This is the rigid body of a round suction pad that lifts sheets. Heights are above the sheet.

- A rubber seal grips its edge with a rim of 182 mm free bore. The seal's flange, 4 mm thick and 163 mm in bore, lies under the edge with its top at 12 mm. It must be squeezed by a fifth.
- A clamp ring, 180 mm outside and 134 inside, holds the flange with eight M5 screws on a 150 mm circle, 10 mm long with their heads sunk in its 4 mm.
- The hanger's foot, 152 x 40 mm, bolts on at 36 mm with two M8 bolts 128 mm apart.
- A G1/4 shut-off cock stands 60 mm from the centre, square to the bolts' line.
- Vacuum up to 88 kPa; lifting force 511 N.
- Airtight and light; 72 a year.

A raised seat, a port boss and a thin disc would mean milling most of a thick blank away. At 72 a year a pattern is worth having, so I sand cast it in A356.

The disc is 186 mm across, which stretches the 182 mm rim tight. Its underside is turned to 12 mm, with a 162 mm land standing 3.2 mm lower. The clamp ring stops on that land and squeezes the 4 mm flange to 3.2.

Over the land the disc is 12.2 mm thick. That holds the blind M5 threads, 7.5 mm deep, without breaking through. Vacuum stresses it by only about 6 MPa.

A bar 32 mm wide at its root, milled at 36 mm, carries the foot and its M8 threads. Ribs 7 mm wide at the root run from it toward the rim. The port boss is spot-faced 28 mm wide, so the cock seals square. Walls have 2 degrees of draft, and the roots have 2.5 mm fillets.

CAD program (FreeCAD, mm):

```python
"""Pad plate."""

import math

import FreeCAD as App
import Part
from FreeCAD import Vector

PAD_BOLT_X = 64
PLATE_D = 186
PLATE_Z = 12
PLATE_TOP = 21
PAD_SEAT_Z = 36
DRAFT = 2
SEAT_L, SEAT_W, RIB_T, RIB_HIGH, RIB_LOW, CAST_R, CAST_STOCK = 158, 32, 7, 33, 27, 2.5, 2.5
RIB_SPAN, SCREW_BOSS_D, BOSS_TOP, PORT_Y, PORT_BOSS_D, SPOT_FACE_D = 160, 17, 27, 60, 26, 28
RING_PCD = 150
RING_COUNT = 8
LAND_D, LAND_H = 162, 3.2  # the clamp ring seats on this land, and so squeezes the seal's flange by a fifth
LAND_Z = PLATE_Z - LAND_H
X, Y, Z = Vector(1, 0, 0), Vector(0, 1, 0), Vector(0, 0, 1)

THREADS = {  # major diameter, pitch, tap drill; G is ISO 228, and Rp of ISO 7-1 has the same sizes
    "M5": (5, 0.8, 4.2), "M8": (8, 1.25, 6.8), "G1/4": (13.157, 1.337, 11.8)}


def tapped(at, along, size, depth):
    """A blind thread, with two pitches of drilled hole under it."""
    major, pitch, drill = THREADS[size]
    drilled = round(depth + 2 * pitch, 1)
    hole = Part.makeCylinder(drill / 2, drilled, at, along)
    point = Part.makeCone(drill / 2, 0, drill / 2 / math.tan(math.radians(59)), at + along * drilled, along)
    thread = Part.makeCylinder(major / 2, depth, at, along)
    return hole.fuse([point, thread])


def tapped_through(at, along, size, wall):
    return tapped(at, along, size, round(wall + 2.5 * THREADS[size][1], 1))


SIDES = (-1, 1)
RING_ANGLES = [math.radians(360 / RING_COUNT * k) for k in range(RING_COUNT)]
RING_SCREWS = [Vector(RING_PCD / 2 * math.cos(a), RING_PCD / 2 * math.sin(a), 0) for a in RING_ANGLES]
HOLES = [
    *(tapped(p + Z * LAND_Z, Z, "M5", 7.5) for p in RING_SCREWS),
    *(tapped(Vector(s * PAD_BOLT_X, 0, PAD_SEAT_Z), -Z, "M8", 16) for s in SIDES),
    tapped_through(Vector(0, PORT_Y, BOSS_TOP), -Z, "G1/4", BOSS_TOP - LAND_Z)]


def star(inset, z):
    """The outline of the seat, ribs and bosses at height z, drawn in by inset."""
    r = CAST_R + 1
    side, foot = RIB_T / 2 + r, SEAT_W / 2 + r  # fillet centres, from a rib's middle and from the seat's
    end = RIB_SPAN / 2
    neck = end - math.sqrt((SCREW_BOSS_D / 2 + r) ** 2 - side ** 2)
    reach = math.sqrt((PORT_BOSS_D / 2 + r) ** 2 - side ** 2)
    q = math.sqrt(0.5)

    # each round is its centre and radius, negative where the outline is hollow
    corner = [
        (foot + side / q, foot, -r),
        ((neck + side) * q, (neck - side) * q, -r),
        (end * q, end * q, SCREW_BOSS_D / 2),
        ((neck - side) * q, (neck + side) * q, -r),
        (foot - side / q, foot, -r),
        (side, foot, -r)]
    port = [(side, PORT_Y - reach, -r), (0, PORT_Y, PORT_BOSS_D / 2), (side, PORT_Y + reach, -r)]
    seat_x = (SEAT_L - SEAT_W) / 2
    rounds = [
        (seat_x, 0, SEAT_W / 2),
        *corner, *port,
        (0, end, RIB_T / 2),
        *((-x, y, c) for x, y, c in reversed(corner + port)),
        (-seat_x, 0, SEAT_W / 2),
        *((-x, -y, c) for x, y, c in corner),
        (0, -end, RIB_T / 2),
        *((x, -y, c) for x, y, c in reversed(corner))]
    rounds = [(x, y, c - inset) for x, y, c in rounds]
    following = rounds[1:] + rounds[:1]

    # the outward direction where each round passes into the next
    normals = []
    for (x1, y1, r1), (x2, y2, r2) in zip(rounds, following):
        gap = math.hypot(x2 - x1, y2 - y1)
        normals.append(math.atan2(y2 - y1, x2 - x1) - math.acos(round((r1 - r2) / gap, 12)))

    def on_round(centre, angle):
        x, y, radius = centre
        return Vector(x + radius * math.cos(angle), y + radius * math.sin(angle), z)

    edges = []
    for i, centre in enumerate(rounds):
        first, last = normals[i - 1], normals[i]
        if centre[2] > 0:
            turn = (last - first) % (2 * math.pi)
        else:
            turn = -((first - last) % (2 * math.pi))
        stop = on_round(centre, last)
        edges.append(Part.Arc(on_round(centre, first), on_round(centre, first + turn / 2), stop).toShape())
        start = on_round(following[i], last)
        if stop.distanceToPoint(start) > 1e-5:
            edges.append(Part.LineSegment(stop, start).toShape())
    return Part.Wire(edges)


def pad_casting():
    """The ribbed disc as it is cast, with stock on its underside and its seat."""
    seat_top, seat_edge = PAD_SEAT_Z + CAST_STOCK, SEAT_W / 2 - 2
    slope = math.tan(math.radians(DRAFT))
    foot_r = PLATE_D / 2 + (LAND_H + CAST_STOCK) * slope
    disc_h = PLATE_TOP - LAND_Z + CAST_STOCK
    disc = Part.makeCone(foot_r, foot_r - disc_h * slope, disc_h, Vector(0, 0, LAND_Z - CAST_STOCK))
    ribs = Part.makeLoft([star(0, PLATE_TOP), star((seat_top - PLATE_TOP) * slope, seat_top)], True, True)
    casting = disc.fuse(ribs)
    casting = casting.makeFillet(CAST_R, [
        e for e in casting.Edges if abs(e.CenterOfMass.z - PLATE_TOP) < 0.1 and e.Length < PLATE_D])
    # the ribs fall away from the seat
    profile = [(seat_edge, seat_top), (seat_edge + seat_top - RIB_HIGH, RIB_HIGH), (PLATE_D / 2, RIB_LOW), (PLATE_D / 2, seat_top)]
    for s in SIDES:
        points = [Vector(-PLATE_D / 2, s * y, z) for y, z in profile]
        casting = casting.cut(Part.Face(Part.makePolygon(points + points[:1])).extrude(X * PLATE_D))
    return casting


casting = pad_casting()
pad = casting.common(Part.makeBox(2 * PLATE_D, 2 * PLATE_D, PAD_SEAT_Z - PLATE_Z, Vector(-PLATE_D, -PLATE_D, PLATE_Z)))
pad = pad.fuse(Part.makeCylinder(LAND_D / 2, LAND_H, Vector(0, 0, LAND_Z))).removeSplitter()
pad = pad.cut(Part.makeCylinder(SPOT_FACE_D / 2, PAD_SEAT_Z, Vector(0, PORT_Y, BOSS_TOP)))
for hole in HOLES:
    pad = pad.cut(hole)

result = pad
Part.show(result)
```
